- Joins motor, spur gears and reducer of a robot's forearm-roll axis into one unit that slides into the elbow housing from the front.
- Datum: roll axis; z = 0 at the reducer's output face, positive toward the tool.
- Reducer: 236 mm flange seated at z = −35, 176 mm pilot, body back to z = −68, eight M8 on 218.
- Elbow housing: face at z = −60, bore 200.12 mm and 29 deep, eight M8 threads on 218.
- Motor: flange at z = −105, 54 mm off the axis, 70 mm pilot, four M5 on 90.
- Gears run in oil between z = −87 and −70; the pinion's tips reach 73.5 mm from the axis.
- A 24 mm tube that turns with the forearm passes through, with a 35 × 7 mm oil seal.
- 700 N m twist, 850 N m bending; 20 a year.

Nearly every interface is a circle on one axis, so I turn the case from a 6061-T6 blank in two holdings. That keeps the pilots round and needs no pattern.

The front is a 236 mm flange, 25 mm long, bored 176.12 mm for the reducer. Eight 9 mm holes let the same M8 screws clamp reducer and case to the housing. Bending puts 4 × 850 / (8 × 0.218) = 1.9 kN on the worst screw.

Behind the flange a 200 mm land, 10 mm long, centres the case in the housing. A taper leads it in, and the rest is 196 mm so that it cannot jam.

The gear chamber is 156 mm across, 4.5 mm clear of the pinion. Its 14 mm back wall takes the motor's pilot and threads, the oil seal and an M16 × 1.5 plug for filling.

The part in CadQuery (millimetres):

```python
"""Gear case. Carries the A4 motor behind and the A4 reducer in front."""

import cadquery as cq

A4_FACE = 550
A4_MOTOR_FACE = 445
ELBOW_FRONT = 490
FIT, WIDE_FIT, LEAD_IN = 0.04, 0.12, 0.6  # clearance of the small and the large pilots, and their chamfer

# The A4 reducer
R4_FLANGE, R4_PILOT, R4_LENGTH, R4_BACK = 236, 176, 68, 35
R4_CASE_PCD, R4_CASE_COUNT, R4_CASE_CLEAR = 218, 8, 9
R4_BORE = 26
R4_SEAL, R4_SEAL_WIDTH = 35, 7

# The A4 motor, with M5 screws
MOTOR_PILOT, MOTOR_PCD = 70, 90
MOTOR_M, MOTOR_PITCH = 5, 0.8

GEAR_MODULE, PINION_TEETH, GEAR_TEETH = 1.5, 24, 48
A4_OFFSET = GEAR_MODULE * (PINION_TEETH + GEAR_TEETH) / 2

GEAR_CASE_D = 200
WALL = 14
EDGE = 0.5

motor, shoulder = A4_MOTOR_FACE - A4_FACE, ELBOW_FRONT - A4_FACE


def facing_back(x, y, z):
    """A workplane that looks at the motor."""
    return cq.Workplane(cq.Plane(origin=(x, y, z), xDir=(1, 0, 0), normal=(0, 0, -1)))


# The half section, as (radius, z), with its square outside corners chamfered
back_r, flange_r = 196 / 2, R4_FLANGE / 2
bore_r, seal_r, room_r, pilot_r = R4_BORE / 2, R4_SEAL / 2, 156 / 2, (R4_PILOT + WIDE_FIT) / 2
seal_z, floor_z, step_z, front = motor + WALL - R4_SEAL_WIDTH, motor + WALL, -R4_LENGTH - 1, -R4_BACK
profile = [
    (back_r - EDGE, motor), (back_r, motor + EDGE),
    (back_r, shoulder - 14),
    (GEAR_CASE_D / 2, shoulder - 10),
    (GEAR_CASE_D / 2, shoulder),
    (flange_r - EDGE, shoulder), (flange_r, shoulder + EDGE),
    (flange_r, front - EDGE), (flange_r - EDGE, front),
    (pilot_r + EDGE, front), (pilot_r, front - EDGE),
    (pilot_r, step_z),
    (room_r + EDGE, step_z), (room_r, step_z - EDGE),
    (room_r, floor_z),
    (seal_r + EDGE, floor_z), (seal_r, floor_z - EDGE),
    (seal_r, seal_z),
    (bore_r + EDGE, seal_z), (bore_r, seal_z - EDGE),
    (bore_r, motor + EDGE), (bore_r + EDGE, motor),
]
case = cq.Workplane("XZ").polyline(profile).close().revolve(360, (0, 0, 0), (0, 1, 0))

# Motor seat: pilot with its lead-in, shaft hole and tapped holes
motor_face = facing_back(A4_OFFSET, 0, motor)
case = (
    case.copyWorkplane(motor_face)
    .pushPoints([(0, 0)])
    .hole(MOTOR_PILOT + FIT, 4)
    .edges(cq.selectors.NearestToPointSelector((A4_OFFSET, 0, motor)))
    .chamfer(LEAD_IN)
)
case = case.copyWorkplane(motor_face).pushPoints([(0, 0)]).hole(44, WALL + 1)
thread = 10
case = (
    case.copyWorkplane(motor_face)
    .polarArray(MOTOR_PCD / 2, 45, 360, 4)
    .hole(MOTOR_M, thread)
)
case = (
    case.copyWorkplane(motor_face)
    .polarArray(MOTOR_PCD / 2, 45, 360, 4)
    .hole(round(MOTOR_M - MOTOR_PITCH, 1), thread + 3 * MOTOR_PITCH)
)

# Reducer screws
case = (
    case.copyWorkplane(facing_back(0, 0, shoulder))
    .polarArray(R4_CASE_PCD / 2, 180 / R4_CASE_COUNT, 360, R4_CASE_COUNT)
    .hole(R4_CASE_CLEAR, front - shoulder)
)

# M16 x 1.5 for a flush screw plug
case = case.copyWorkplane(facing_back(-20, 55, motor)).pushPoints([(0, 0)]).hole(16, WALL)

result = case
```
